What we need is the tread for a driven wheel that rolls on a metal rail in a clean room. The wheel's aluminium rim is 82 mm in diameter and 24 wide, and the axle runs 50 mm above the rail. The wheel is anodised black.

Normally the wheel carries 310 N. When the vehicle reaches out to one side, it carries 620 N standing still. It brakes with 94 N and rolls at up to 3.5 m/s, through curves too. The vehicle touches the track only with the treads of its wheels and guide rollers, so its static charge has to leave through them, slowly and without a spark. Noise and dust both count against you. 1,200 a year.

Rim and axle height leave a ring 9 mm thick. What is open is the compound, the bond and the edges.

Polyurethane wears slowly and runs quietly. It has to grip with 94 / 310 = 0.3. A dissipative grade, 1 to 1,000 Mohm from tread to rim, drains the charge without letting it spark. Each tyre is tested for that.

It is moulded straight onto the bare rim over a conductive primer, since a coating on the rim would insulate it. Anodising is such a coating, so the rim's outside is masked when the wheel is anodised. So is the face that is screwed to the steel hub, since the charge comes into the wheel there. Braking puts 94 × 50 / 41 = 115 N on a bond of π × 82 × 24 = 6,180 mm², about 0.02 MPa, so no grooves or flanges are needed to hold it.

Both edges are rounded to 3 mm, so that they don't scrub and crumble in curves. A flat tread of 18 mm is left.

CAD program (FreeCAD, mm):

```python
"""Wheel tyre."""

import FreeCAD as App
import Part
from FreeCAD import Vector

WHEEL_D = 100
WHEEL_CORE_D = 82
WHEEL_W = 24


def make_wheel_tyre():
    tyre = Part.makeCylinder(WHEEL_D / 2, WHEEL_W)
    rims = [e for e in tyre.Edges if isinstance(e.Curve, Part.Circle)]
    tyre = tyre.makeFillet(3, rims)
    return tyre.cut(Part.makeCylinder(WHEEL_CORE_D / 2, WHEEL_W))


result = make_wheel_tyre()
Part.show(result)
```
